The free wheel at the front of a crawler unit turns the rubber track round and keeps it in line. Widths are from its middle plane.

**Track:** the running face passes at radius 125 mm. Two rows of guide horns stand 26 mm in from it; at the running face each row spans 12.3 to 33.6 mm from the middle, and 5 mm further in 13.6 to 27.9 mm. Between the rows, steel bars stand 5 mm in from the running face.

**Bearings:** two 6205 (52 × 15 mm), outer faces at 45 mm, each followed by a 52 × 7 mm lip seal that ends at 55 mm. Fixed flanges, 57.15 mm in diameter, begin at 56 mm.

**Room:** fixed arms stand at 67 mm on both sides.

The two runs of track pull with up to 12.6 kN together, and a kerb can push with 9.8 kN. Mud and gravel, about 60 rpm. 400 a year.

The horns need two grooves, and what remains is a tread on each side and a rib between. The treads are 250 mm in diameter and start 39 mm from the middle, 5.4 mm clear of the horns. The rib, 21 mm wide at its foot and 19 mm at its edge, guides the rows from inside with 4.1 mm a side, so they meet it before the treads. It is 240 mm in diameter because the bars stand 5 mm in. The grooves go down to 192 mm, 3 mm below the horn tips.

Ductile iron is sand cast lying flat. A ring core forms both grooves and a second core the bore. The walls under the grooves and the closed web are 7 mm, the treads 17 mm thick for wear, and the dishes lean 2° to draw. A closed web gives mud and stones no holes to jam in.

At 130 mm wide the wheel clears the arms by 2 mm a side. The bore is turned with press seats and circlip grooves. A 219 mm ring, turned inside one rim, gives the chuck a true grip.

The model, in OpenSCAD:

```openscad
/* Idler. */

$fn = 96;
TURN_FN = 240;                                   // facets round the wheel
eps = 0.01;

ROLLER_GAP = 78;
// walls
IDLER_D = 250;
IDLER_W = 130;
IDLER_RIM = 17;
IDLER_WALL = 7;
RIB_D = 240;
RIB_W = 21;
GROOVE_D = 192;
HUB_D = 70;
HUB_W = 110;
DISH_DRAFT = 2;
// turned inside one rim, for the chuck
GRIP_D = 219;
GRIP_L = 9;
RIM_CHAMFER = 2;
LEAD_IN = 1;
IDLER_BEARING = [25, 52, 15];
IDLER_CLIP = [55, 2.15, 2];
CLIP_U = 45;
SEAT_GRIP = 0.02;

function unit(v) = v / norm(v);

// Points of the arc that rounds corner p, on the way from a to b.
function fillet(a, p, b, radius) =
    let (
        u = unit(a - p),
        v = unit(b - p),
        half = acos(u * v) / 2,
        centre = p + unit(u + v) * radius / sin(half),
        start = p + u * radius / tan(half) - centre,
        from = atan2(start.y, start.x),
        sweep = sign(cross(p - a, b - p)) * (180 - 2 * half),
        steps = ceil($fn * abs(sweep) / 360)
    )
    [for (i = [0:steps]) centre + radius * [cos(from + sweep * i / steps), sin(from + sweep * i / steps)]];

function point(corner) = [corner[0], corner[1]];

// Half section of a round piece; a corner is [radius, z] or [radius, z, fillet].
module section(corners) {
    n = len(corners);
    polygon([
        for (i = [0:n - 1])
            let (c = corners[i])
            each len(c) == 3
                ? fillet(point(corners[(i + n - 1) % n]), point(c), point(corners[(i + 1) % n]), c[2])
                : [c]
    ]);
}

// The corners of one half of a symmetric section, then their mirror images.
function both_ends(corners) = concat(corners, [
    for (i = [len(corners) - 1:-1:0])
        let (c = corners[i])
        len(c) == 3 ? [c[0], -c[1], c[2]] : [c[0], -c[1]]
]);

// One half of a wheel's bore, from the middle out: bearing seat, circlip groove, seal seat.
function bore_corners(bearing, clip, clip_u, hub_u) =
    let (r = (bearing[1] - SEAT_GRIP) / 2)
    [[r, clip_u], [clip[0] / 2, clip_u], [clip[0] / 2, clip_u + clip[1]], [r, clip_u + clip[1]],
     [r, hub_u - LEAD_IN], [r + LEAD_IN / 2, hub_u]];

IDLER_BORE = bore_corners(IDLER_BEARING, IDLER_CLIP, CLIP_U, HUB_W / 2);

// The cast hollow of one side of the idler, from the end of the hub to the edge of the rim.
function idler_dish(hub_u, rim_u) =
    let (
        rim_r = IDLER_D / 2 - IDLER_RIM,
        drum_r = GROOVE_D / 2 - IDLER_WALL,
        cheek_u = ROLLER_GAP / 2 + IDLER_WALL,
        web_u = IDLER_WALL / 2,
        lean = tan(DISH_DRAFT)
    )
    [[HUB_D / 2 - (hub_u - HUB_W / 2) * lean, hub_u],
     [HUB_D / 2 + (HUB_W / 2 - web_u) * lean, web_u, 5],
     [drum_r - (cheek_u - web_u) * lean, web_u, 5],
     [drum_r, cheek_u, 6],
     [rim_r - (IDLER_W / 2 - cheek_u) * lean, cheek_u, 4],
     [rim_r + (rim_u - IDLER_W / 2) * lean, rim_u]];

// The cast groove for one row of horns, from the tread to the rib.
function idler_groove(tread_r, rib_r) =
    [[tread_r, ROLLER_GAP / 2], [GROOVE_D / 2, ROLLER_GAP / 2 - 1, 4],
     [GROOVE_D / 2, RIB_W / 2, 4], [rib_r, RIB_W / 2 - 1]];

r = IDLER_D / 2;
face = IDLER_W / 2;

module idler() {
    rotate_extrude($fn = TURN_FN)
        difference() {
            section(both_ends(concat(
                IDLER_BORE,
                idler_dish(HUB_W / 2, face),
                [[r - RIM_CHAMFER, face], [r, face - RIM_CHAMFER]],
                idler_groove(r, RIB_D / 2)
            )));
            translate([0, -face - eps])
                square([GRIP_D / 2, GRIP_L + eps]);
        }
}

idler();
```
